- Joins two 22 mm tubes, 1 mm wall, at a right angle in a drone's landing gear. One tube runs through; the other ends against it.
- The same joint occurs twelve times in each drone: leg to skid, brace to leg, rail to brace. That makes 720 a year.
- Datum: the through tube's axis. The other tube's end lies 13 mm from it.
- At the skids the joint itself touches the ground, with the through axis 13.5 mm up.
- Load: a 3 g landing pushes the ending tube in with 220 N, or 440 N if one skid lands first.
- Either tube must come out with hand tools, undamaged. Neither may be drilled.
- Mud, wet grass and chemical fog.

Undrilled tubes that must come out again call for clamps, so the tee is two split collars in one piece. It is milled from aluminium 6061-T6, tumbled and anodised.

Both bores are 22.05 mm. The through collar is 27 mm long, and the stem grips 21 mm. Between them stays a floor about 2 mm thick. The ending tube stands on it, so a landing goes into solid metal and not into clamp friction. At 440 N the tube's 66 mm² end bears under 7 MPa.

The collars are 27 mm outside, which leaves a 2.5 mm wall and puts the skid's axis at the 13.5 mm asked for.

Each collar has its own 2 mm slit and M3 screw, so one tube can be freed while the other stays held. Both lugs point the same way, and the screws thread into the metal beyond the slit, so there are no nuts to lose in the grass.

The model, in CadQuery:

```python
"""Tee."""

import math

import cadquery as cq

CLEAR = {3: 3.4, 4: 4.5, 5: 5.5, 6: 6.6}
CLAMP_PLAY, SLIT, LEAD_IN = 0.05, 2, 0.4
GEAR_D, TEE_D, TEE_FLOOR, TEE_H, LUG_W, LUG_X, LUG_END, LUG_R = 22, 27, 13, 34, 10, 17.5, 20.5, 4.2
TEE_SCREW_Z = TEE_H - 4.5
TEE_SLIT_Z = 16.5


def block(xs, ys, zs):
    size = [abs(b - a) for a, b in (xs, ys, zs)]
    return cq.Workplane("XY", origin=(min(xs), min(ys), min(zs))).box(*size, centered=False)


def about(width):
    return -width / 2, width / 2


def lug_sketch(plane):
    """A tube's collar with its clamping lug toward +x."""
    radius, half = TEE_D / 2, LUG_W / 2
    # centre of the fillet between collar and lug, and its end on the collar
    v = half + LUG_R
    u = math.sqrt((radius + LUG_R) ** 2 - v**2)
    k = radius / (radius + LUG_R)
    return (
        plane.moveTo(LUG_END, -half)
        .lineTo(LUG_END, half)
        .lineTo(u, half)
        .tangentArcPoint((u * k, v * k), relative=False)
        .threePointArc((-radius, 0), (u * k, -v * k))
        .tangentArcPoint((u, -half), relative=False)
        .close()
    )


def lug_holes(plane, way):
    """Clearance on the head's side, thread beyond the slit."""
    clearance = plane.circle(CLEAR[3] / 2).extrude(way * LUG_W / 2)
    thread = plane.circle(3 / 2).extrude(way * LUG_W)
    return clearance.union(thread)


r = TEE_D / 2
bore_d = GEAR_D + CLAMP_PLAY

tee = (
    lug_sketch(cq.Workplane("XZ"))
    .extrude(r, both=True)
    .union(block(about(TEE_D), about(TEE_D), (LUG_W / 2, r)))
    .union(block((-r, 0), about(TEE_D), (0, r)))
    .union(lug_sketch(cq.Workplane("XY", origin=(0, 0, r))).extrude(TEE_H - r))
)

# room between the two lugs
tee = tee.cut(
    cq.Workplane("XZ")
    .polyline(
        [
            (r, LUG_W / 2),
            (r, r),
            (r + 0.5, r),
            (r + 0.5, TEE_SCREW_Z - 4.5),
            (LUG_END + 1, TEE_SCREW_Z - 4.5),
            (LUG_END + 1, LUG_W / 2),
        ]
    )
    .close()
    .extrude(r, both=True)
)

# bores and their lead-ins
tee = tee.cut(cq.Workplane("XZ").circle(bore_d / 2).extrude(r, both=True))
tee = tee.cut(cq.Workplane("XY", origin=(0, 0, TEE_FLOOR)).circle(bore_d / 2).extrude(TEE_H - TEE_FLOOR))
tee = (
    tee.faces("<Y or >Y or >Z")
    .edges("%CIRCLE")
    .filter(lambda e: abs(e.radius() - bore_d / 2) < 0.01)
    .chamfer(LEAD_IN)
)

# clamp slits
tee = tee.cut(block((0, LUG_END), about(TEE_D), about(SLIT)))
tee = tee.cut(
    cq.Workplane("YZ", origin=(LUG_END, 0, TEE_SLIT_Z))
    .center(0, TEE_H / 2)
    .slot2D(TEE_H + SLIT, SLIT, 90)
    .extrude(-12)
)

# clamp screws
tee = tee.cut(lug_holes(cq.Workplane("XY", origin=(LUG_X, 0, -LUG_W / 2)), 1))
tee = tee.cut(lug_holes(cq.Workplane("XZ", origin=(LUG_X, -LUG_W / 2, TEE_SCREW_Z)), -1))

result = tee
```
